A battery pack, 130 x 68 x 42 mm and 0.64 kg, lies on a foam pad, 120 x 40 mm, in a closed plastic tub under a baggage cart. Ribs stop it from sliding; this part must hold it down when the cart drops off a kerb, say 10 g. The pack's top is 44 mm above the tub's floor, with the pad squeezed by 1 mm, and the lid is 16 mm higher. Two bosses, 7 mm across, stand 77 mm to either side of the pack's middle along its length. They end 24.5 mm above the floor and take 3.5 mm self-tapping screws. Yearly need: 3,000.

At 10 g the pack lifts with 63 N, and the squeezed pad pushes with it: a soft foam, at 10 kPa, adds 48 N. That makes 111 N, or 55 N at each end. A flat strip bent over the pack does the job: across the top, down both ends and out to a foot on each boss.

The legs stand 0.5 mm clear of the pack and drop 19.5 mm to the feet. The feet land on the bosses before the foam is flat, so the pad's squeeze is set by the shape and not by how hard the screws are driven.

Bending is worst at the screw, 11.5 mm from the leg. The strip is 24 mm wide and 1.21 mm thick; on the 20 mm left beside the hole, 55 N × 11.5 mm gives about 130 MPa, still below the yield of DX51D. A firmer pad would use up that margin, so 10 kPa at this squeeze is its limit. The sheet comes galvanised, so it needs no finish in a dry tub. It is laser cut with two 4 mm holes, deburred, and bent four times to an inner radius of 1.2 mm, feet first. Its edges lie on the plastic skin of a lithium-ion pack, where a burr that wears through can short the cells. So they are rounded by about 0.2 mm on both faces, while the blank is still flat and a brush reaches them all. The model leaves so small a rounding out; a note in the program asks for it, and the order for the straps must repeat it.

CAD program (build123d, mm):

```python
"""Battery strap. z = 0 is the ground under the cart, and the tub's floor lies at z = 70.5; x runs along the pack from its middle."""

import math
from build123d import *

SIDES = (-1, 1)
TUB_FOOT = 68
TUB_WALL = 2.5
BATTERY = (130, 68, 42)
PAD_FITTED = 2
BATTERY_Z = TUB_FOOT + TUB_WALL + PAD_FITTED
STRAP_T, STRAP_W, STRAP_Z, STRAP_SCREW_X = 1.21, 24, 95, 77


def tan(degrees):
    return math.tan(math.radians(degrees))


def bends(corners):
    """Each corner with its radius and the directions in which the outline reaches and leaves it."""
    points = [Vector(c[0], c[1]) for c in corners]
    for k, (c, p) in enumerate(zip(corners, points)):
        yield p, (c[2] if len(c) > 2 else 0), (p - points[k - 1]).normalized(), (points[(k + 1) % len(points)] - p).normalized()


def outline(corners, z=0, on=Plane.XY):
    """A closed wire through corners (x, y) or (x, y, radius)."""
    runs = []
    for p, r, a, b in bends(corners):
        half = math.radians(a.get_angle(b)) / 2
        points = [p - a * r * math.tan(half), p + (b - a).normalized() * r * (1 / math.cos(half) - 1), p + b * r * math.tan(half)] if r else [p]
        runs.append([on.from_local_coords((q.X, q.Y, z)) for q in points])
    edges = []
    for run, following in zip(runs, [*runs[1:], runs[0]]):
        if len(run) == 3:
            edges.append(Edge.make_three_point_arc(*run))
        if (following[0] - run[-1]).length > 1e-6:
            edges.append(Edge.make_line(run[-1], following[0]))
    return Wire(edges)


def sketch(corners, z=0, on=Plane.XY):
    return Face(outline(corners, z, on))


def peg(x, y, d, z0, z1, draft=0, on=Plane.XY):
    """A round boss or pin from z0 to z1, narrowing by the draft."""
    foot, high = Plane(on.from_local_coords((x, y, z0)), z_dir=on.z_dir * math.copysign(1, z1 - z0)), abs(z1 - z0)
    return Solid.make_cone(d / 2, d / 2 - high * tan(draft), high, foot) if draft else Solid.make_cylinder(d / 2, high, foot)


def cut(shapes):
    add(shapes, mode=Mode.SUBTRACT)


def bent(path, t, radius):
    """The section of a strip of thickness t bent along its outer or inner face, path; the metal lies to its left."""
    corners = list(bends(path))
    near, far = [], []
    for k, (p, _, a, b) in enumerate(corners):
        a, b = (b, b) if k == 0 else (a, a) if k == len(corners) - 1 else (a, b)
        turn, q = a.cross(b).Z, p + Vector(-a.Y - b.Y, a.X + b.X) * (t / (1 + a.dot(b)))
        near.append((p.X, p.Y, abs(turn) > 1e-6 and radius + t * (turn > 0)))
        far.append((q.X, q.Y, abs(turn) > 1e-6 and radius + t * (turn < 0)))
    return [*near, *far[::-1]]


STRAP_R, STRAP_X, STRAP_TOP = 1.2, BATTERY[0] / 2 + 0.5, BATTERY_Z + BATTERY[2]
STRAP_PATH = [(-STRAP_SCREW_X - 7, STRAP_Z), (-STRAP_X, STRAP_Z), (-STRAP_X, STRAP_TOP), (STRAP_X, STRAP_TOP), (STRAP_X, STRAP_Z), (STRAP_SCREW_X + 7, STRAP_Z)]

# Deburr the flat blank and round its edges by 0.2 on both faces before bending: they lie on the pack's skin
with BuildPart() as strap:
    extrude(sketch(bent(STRAP_PATH, STRAP_T, STRAP_R), on=Plane.XZ), STRAP_W / 2, both=True)
    cut([peg(s * STRAP_SCREW_X, 0, 4, STRAP_Z - 1, STRAP_Z + 3) for s in SIDES])

result = strap.part
```
